Two hand-moved axes of a camera crane are read by magnetic encoders. Each looks at a small round magnet, 6 across and 3 thick, on the end of the axis. The shaft end and the cap that carry the magnets are both steel, and steel close to the magnet would short its field.

Design the piece that sits between magnet and steel. It goes into a blind pocket 12 across and 6 deep, on the axis. The sensor's face is just outside, 1 to 1.5 from the magnet, so nothing but the magnet may stand out of the pocket. There is no load beyond the magnet's own weight, and the axes turn slowly. Needed: 30 a year.

The material does the work here: aluminium doesn't carry the magnet's field, so a 6061 plug keeps the steel at a distance. The 6.1 seat in a 12 pocket leaves about 3 mm to the steel all round, and its 2.5 depth leaves 3.5 below.

The plug is turned to 11.95, which gives an even film of glue in the pocket, and is 6 long, so it ends flush. The magnet is glued too and stands 0.5 proud, where the sensor sees it first.

The encoder needs the magnet on the axis. Outside and seat are therefore cut in one set-up, before the piece is faced to length. A 0.5 chamfer at the inner end helps it into the pocket.

The model, in build123d:

```python
"""Magnet holder."""

from build123d import *

UP = (0, 0, 1)
DOWN = (0, 0, -1)
BASE = (Align.CENTER, Align.CENTER, Align.MIN)
GLUE = 0.05
LEAD_IN = 0.5
MAGNET_SEAT = (6.1, 2.5)
MAGNET_HOLDER = (12, 6)  # of aluminium, so that the steel round it doesn't short the magnet's field


def profile(*corners):
    """The half section of a round piece through (radius, z) or (radius, z, chamfer)."""
    points = []
    for k, corner in enumerate(corners):
        here = Vector(corner[0], 0, corner[1])
        if len(corner) > 2:
            points += [here + (Vector(n[0], 0, n[1]) - here).normalized() * corner[2] for n in (corners[k - 1], corners[(k + 1) % len(corners)])]
        else:
            points.append(here)
    return Face(Wire.make_polygon(points))


def holes(points, d, depth, way=UP, sink=0):
    """Holes that start at the points and run along way, countersunk to the diameter sink."""
    with Locations(*[Plane(Vector(p), z_dir=way).location for p in points]):
        Cylinder(d / 2, depth, align=BASE, mode=Mode.SUBTRACT)
        if sink:
            Cone(sink / 2, d / 2, (sink - d) / 2, align=BASE, mode=Mode.SUBTRACT)


r, low = (MAGNET_HOLDER[0] - GLUE) / 2, -MAGNET_HOLDER[1]
with BuildPart() as holder:
    revolve(profile((0, low), (r, low, LEAD_IN), (r, 0), (0, 0)), Axis.Z)
    holes([(0, 0, 0)], *MAGNET_SEAT, DOWN)

result = holder.part
```
